Two of these make the sides of a robot's lower leg, and all four in a robot should be the same piece. Heights count from the ankle axis, y from the leg's middle.

Between the sides sit two drives, 50 mm square, centred at heights 125 and 69. Both ends of each have M3 threads at y = ±16, 21 above and below centre. The upper drive's output leaves on one side of the leg, the lower one's on the other. A crank with a 39 mm boss turns on each output, and its arm, 4 thick, passes 5.5 outside the drive's end face. The arm points back and tapers from 39 to 16 over 32 mm. You must stop it near 58° up and down, against 18 N m.

The knee's block has M3 threads at y = ±22, height 158, and ends at 162. The ankle's has them at height 39.5 and begins at 35.5. A front cover lies at y = -27. 400 a year, indoors.

The crank's arm leaves 5.5 mm, so the plate is 5 thick and every screw is countersunk. It spans both blocks, 126.5 high and 54 wide.

Two 41 mm openings let either drive's crank boss through with 1 mm all round. Each plate uses one for a crank, and which one depends on the side; having both makes one piece serve all four places.

Steel pins, 6 mm thick, stop the crank 28 mm above and below its centre. The arm's flank meets a pin at 58°, where the force acts 16.7 mm from the axis: 18 / 0.0167 = 1.1 kN. Over 6 x 5 mm of hole that is 36 MPa on average. But the arm pushes 5 mm outside the plate's middle and levers the pin, so the hole's outer edge bears 36 x (1 + 6 x 5 / 5) = 252 MPa. 6061-T6 yields at about 270, so the upper two holes hold with little to spare. The lowest has only 2.5 mm of plate under it: at the outer edge the pin pushes with 252 x 6 = 1512 N per mm of thickness, and shears two strips of 2.5 mm at 1512 / (2 x 2.5) = 302 MPa. 6061-T6 bears about 205 in shear, so there the plate as drawn misses the 18 N m. It must be of 7075-T6, which bears about 330. The two drives share the middle hole's height, so three holes are enough.

Beside each opening 6.5 mm of plate remains on either side. It is drawn as 6061-T6 plate and must change to 7075-T6 for the lowest stop. Since outline, openings and countersinks all open to one face, one set-up does it.

The part in OpenSCAD (millimetres):

```openscad
// Shank side. Holds one ankle module by its front and the other by its rear. Its y is the height over the floor.

$fn = 96;
eps = 0.01;

ANKLE_Z = 52;
KNEE_Z = 253;
PRESS = 0.02;
RUN_GAP = 0.5;  // between faces that pass each other
CLEARANCE = 3.4;  // for M3
SUNK_HEAD = 2.24;  // ISO 10642, times the thread
PILOT_RIM = 2;

LARGE_SIDE = 60;  // across the flats
MEDIUM_HUB = 35;  // the flange, and the bore of its bearing
MEDIUM_MOUNT = [16, 21];  // x and y of the tapped holes in both ends
MEDIUM_BOSS = MEDIUM_HUB + 2 * PILOT_RIM;  // the rim with which a link sits on the flange

SADDLE_PAD = 2;
SADDLE_T = 7;
SADDLE_TOP = LARGE_SIDE / 2 + SADDLE_PAD + SADDLE_T;
SHANK_DEPTH = 54;
SHANK_SIDE_T = 5;
SHANK_BLOCK_H = 8;
SHANK_SCREW = 3;
SHANK_SCREW_Y = 22;
SHANK_FOOT = 35.5;  // the ankle fork's bridge over the ankle
ANKLE_MOTOR_Z = [177, 121];  // outer rod, inner rod
CRANK_STOP = 6;  // a pin over and under each crank stops it at 58 degrees, short of dead centre
CRANK_STOP_R = 28;
BOTH = [1, -1];

SHANK_TOP = KNEE_Z - SADDLE_TOP;
SHANK_END = ANKLE_Z + SHANK_FOOT;
SHANK_SCREWS = [
    for (j = BOTH, z = [SHANK_TOP - SHANK_BLOCK_H / 2, SHANK_END + SHANK_BLOCK_H / 2])
        [j * SHANK_SCREW_Y, z]
];
ANKLE_MOTOR_SCREWS = [
    for (z = ANKLE_MOTOR_Z, i = BOTH, j = BOTH)
        [i * MEDIUM_MOUNT[0], z + j * MEDIUM_MOUNT[1]]
];
// the cranks share the middle pin
CRANK_STOPS = [
    ANKLE_MOTOR_Z[0] + CRANK_STOP_R,
    ANKLE_MOTOR_Z[0] - CRANK_STOP_R,
    ANKLE_MOTOR_Z[1] - CRANK_STOP_R
];

// A through hole down from z = 0, with a 90 degree countersink for a screw of thread m.
module countersunk(m, depth) {
    head = SUNK_HEAD * m;
    sink = (head - CLEARANCE) / 2;
    translate([0, 0, -depth - eps])
        cylinder(d = CLEARANCE, h = depth + 2 * eps);
    translate([0, 0, -sink])
        cylinder(r1 = CLEARANCE / 2, r2 = head / 2 + eps, h = sink + eps);
}

module profile() {
    difference() {
        translate([-SHANK_DEPTH / 2, SHANK_END])
            square([SHANK_DEPTH, SHANK_TOP - SHANK_END]);
        for (z = ANKLE_MOTOR_Z)
            translate([0, z])
                circle(r = MEDIUM_BOSS / 2 + 2 * RUN_GAP);
        for (z = CRANK_STOPS)
            translate([0, z])
                circle(d = CRANK_STOP - PRESS);
    }
}

difference() {
    linear_extrude(SHANK_SIDE_T)
        profile();
    for (p = concat(SHANK_SCREWS, ANKLE_MOTOR_SCREWS))
        translate([p[0], p[1], SHANK_SIDE_T])
            countersunk(SHANK_SCREW, SHANK_SIDE_T);
}
```
